We need a removable cap for the lower end of a robot's lower arm. Fitters open it to reach the arm's hub screws and the cable couplers.

The arm ends there in a ball of 81 mm radius, cut flat 24 mm from the ball's centre. That flat is the datum. It has four M4 threads on a 142 mm circle, 90° apart, and only a 5 mm wall between them. A rubber gasket, 1.2 mm thick when squeezed, lies on it.

The coupler bracket stands about 34 mm out through the opening and is 36 mm wide at its tip, which lies up to 29 mm off the opening's axis, midway between two screws. Its plugs stay lower.

The arm is hosed down daily and rated IP67. People work beside it, so the outside should carry on the arm's round shape with no screw head standing out more than 1 mm.

The sealing line is narrow and the screws are 100 mm apart, so the edge must not bow between them. A stiff casting suits that better than thin sheet. It is A356, sand cast, milled on the joint face and in the scallops, polished and nickel plated.

The outside continues the arm's ball: 81 mm radius, with its centre lowered by the gasket's thickness so that the surfaces line up. It rises 55.8 mm. With a 5 mm wall, about 50 mm is left inside at the crown and 43 mm over the corners of the bracket's tip, enough for its 34.

At each screw a scallop 10 mm wide runs in from the side, down to a seat 5 mm thick. An M4 head sinks in it, except for its outer edge, which stands about 0.8 mm proud of the ball. A straight key reaches it. Inside, a boss follows each scallop, so that the wall stays closed. The bosses widen toward the crown by 1.5°, from 10.5 mm radius at the joint face to about 11 mm where they meet the dome. If they narrowed that way by only 1°, they would undercut the cavity by about 0.4 mm, and the pattern would not draw from the sand. The scallops do hold some water and need brushing when the arm is cleaned.

The part in build123d (millimetres):

```python
"""Lower hub cap. z = 0 is its own joint face, on the squeezed gasket and so 1.2 mm outside the arm's flat; z points outward."""

import math
from dataclasses import dataclass
from build123d import *

CLEARANCE = {3: 3.4, 4: 4.5, 5: 5.5, 6: 6.6, 8: 9, 12: 14}
WALL = 5
PAST = 3
GASKET = 1.2
COVER_SCREW = 4


def frame(x, z, tilt):
    """A place in a link's middle plane, its z tilted toward +x."""
    return Pos(x, 0, z) * Rot(0, tilt, 0)


@dataclass(frozen=True, eq=False)
class Opening:
    """A ball cut off on a slant, for a dome or a cap."""
    ball: float
    centre: Location
    height: float
    angles: tuple
    width: float = 12  # of its rim
    inset: float = 6  # of its screws
    seat: float = 5  # of their heads, above a cast cover's joint face

    at = property(lambda o: o.centre * Pos(0, 0, o.height))
    radius = property(lambda o: round(math.sqrt(o.ball ** 2 - o.height ** 2), 1))
    screw_r = property(lambda o: round(o.radius - o.inset))
    spots = property(lambda o: [polar(o.screw_r, a) for a in o.angles])


FOUR = (45, 135, 225, 315)
LOWER_CAP = Opening(81, frame(-219, 0, -103), 24, FOUR)
SCALLOP = 10
BOSS_DRAFT = 1.5  # degrees


def polar(radius, angle):
    return radius * math.cos(math.radians(angle)), radius * math.sin(math.radians(angle))


def half_section(profile):
    """A closed (r, z) outline. A third number rounds that corner, or chamfers it if negative."""
    with BuildSketch() as sketch:
        with BuildLine():
            Polyline([corner[:2] for corner in profile], close=True)
        make_face()
        for r, z, size in (corner for corner in profile if len(corner) == 3):
            (fillet if size > 0 else chamfer)(sketch.vertices().sort_by_distance((r, z, 0))[0], abs(size))
    return sketch.face()


def turned(profile, at=Location()):
    with BuildPart() as part:
        revolve(Plane.XZ * half_section(profile), Axis.Z)
    return at * part.solid()


def ball(radius, at):
    with BuildPart() as part:
        Sphere(radius)
    return at * part.solid()


def cut(shape):
    add(shape, mode=Mode.SUBTRACT)


def down(z):
    """The frame of a face at z that looks toward -z."""
    return Pos(0, 0, z) * Rot(180, 0, 0)


def drill(at, spots, d, depth):
    with Locations([at * Pos(x, y) for x, y in spots]):
        Cylinder(d / 2, depth, align=(Align.CENTER, Align.CENTER, Align.MAX), mode=Mode.SUBTRACT)


def scallop_bosses(o, height):
    """They widen toward the crown, so that the pattern draws from the sand."""
    r, draft = SCALLOP / 2 + 5.5, math.tan(math.radians(BOSS_DRAFT))
    boss = turned([(0, -4), (r - 4 * draft, -4), (r + height * draft, height), (0, height)])
    return [Rot(0, 0, a) * Pos(o.screw_r, 0) * boss for a in o.angles]


def scallops(o, width, floor, draft=0):
    with BuildPart() as scallop:
        with BuildSketch(Plane.XY.offset(floor)):
            with Locations((o.screw_r + 10, 0)):
                SlotCenterToCenter(20, width)
        extrude(amount=70, taper=-draft)
    return [Rot(0, 0, a) * scallop.solid() for a in o.angles]


def cap_skin(o, stock=0, wall=0):
    with BuildPart() as skin:
        add(ball(o.ball - wall, Pos(0, 0, -o.height - GASKET)))
        split(bisect_by=Plane.XY.offset(-stock))
    return skin.solid()


def cap_room(o):
    with BuildPart() as room:
        add(cap_skin(o, PAST, WALL))
        cut(scallop_bosses(o, o.ball))
    return room.solid()


o = LOWER_CAP

with BuildPart() as cap:
    add(cap_skin(o))
    cut(cap_room(o))
    cut(scallops(o, SCALLOP, o.seat))
    drill(down(0), o.spots, CLEARANCE[COVER_SCREW], o.seat)

result = cap.part
```
